A pump impeller is pulled round by a six-pole magnet ring outside a plastic cup. Its partner inside the cup is the part to design, and plastic is moulded round it to form the impeller. Z = 0 is the outer ring's rear end, on the common axis, with Z pointing forward.

- **Outer ring:** 39.5 mm bore, Z = 0 to 22.
- **Cup:** 34.4 mm inside at its narrowest. Between magnet and cup allow 1 mm of plastic and at least 0.6 mm of water per side.
- **Impeller's rear end and the front of its disc:** Z = -1 and 31.5, with at least 1 mm of plastic over the magnet at each.
- **Inside:** a recess up to 13.8 mm across enters the rear end, with at least 1 mm of plastic round it.
- **Torque:** 0.11 N m running. The coupling slips at 0.33 N m warm and 0.36 N m cold, and the magnet must not turn in its plastic then.
- **Moulding:** the mould can hold the magnet only at its rear end, and must centre it there.
- **Environment:** seawater may reach the surface.
- **Quantity:** 20,000 a year.

Seawater may touch this magnet, so it is ferrite, which does not rust. The ring is pressed and fired, then ground on its outside, where the jacket's thickness depends on it. It is magnetised with six poles round its outside, north and south in turn, to match the outer ring's six.

The outside is 31 mm. In the narrowest part of the cup that leaves 1.7 mm per side, enough for 1 mm of plastic and 0.7 mm of water. A larger ring would take from one of the two, and a smaller one would widen the magnetic gap. The 16 mm bore leaves 1.1 mm of plastic round the recess. The ring is 29 mm long and starts level with the outer ring, so it covers that ring's full 22 mm.

Each end has three dimples, 3 mm across and 1 mm deep, with sloping sides. The rear ones sit on the mould's pins and centre the ring. The front ones fill with plastic and key it: at slip they share up to 0.36/0.01175 = 31 N. Both ends have the same pattern, so the ring fits the pins either way round.

The part in build123d (millimetres):

```python
"""Driven magnet. The front dimples key it to the impeller; the rear ones centre it on the mould's pins.

Z = 0 is the magnet's front face here, which lies at Z = 29 in the brief.
"""

from math import radians, tan
from build123d import *

DRAFT = 0.6
STANDING = (Align.CENTER, Align.CENTER, Align.MIN)
DRIVEN_D, DRIVEN_BORE, DRIVEN_L, DIMPLES, DIMPLE_D, DIMPLE_H = 31, 16, 29, 3, 3, 1


def lean(depth, angle=DRAFT):
    """How far a drafted wall leans over its depth."""
    return depth * tan(radians(angle))


def ring(outside, bore, length):
    with BuildPart() as part:
        with BuildSketch():
            Circle(outside / 2)
            Circle(bore / 2, mode=Mode.SUBTRACT)
        extrude(amount=length)
    return part.part


def dimples(foot):
    """Blunt cones round the driven magnet's end face, rising from foot below it."""
    with BuildPart() as cones:
        with Locations((0, 0, -foot)), PolarLocations((DRIVEN_D + DRIVEN_BORE) / 4, DIMPLES, 90):
            Cone(DIMPLE_D / 2 + lean(foot, 15), DIMPLE_D / 2 - lean(DIMPLE_H, 15), foot + DIMPLE_H, align=STANDING)
    return cones.part


with BuildPart() as magnet:
    add(Pos(Z=-DRIVEN_L) * ring(DRIVEN_D, DRIVEN_BORE, DRIVEN_L))
    add([place * dimples(0) for place in (Pos(Z=-DRIVEN_L), Rot(Y=180))], mode=Mode.SUBTRACT)

result = magnet.part
```
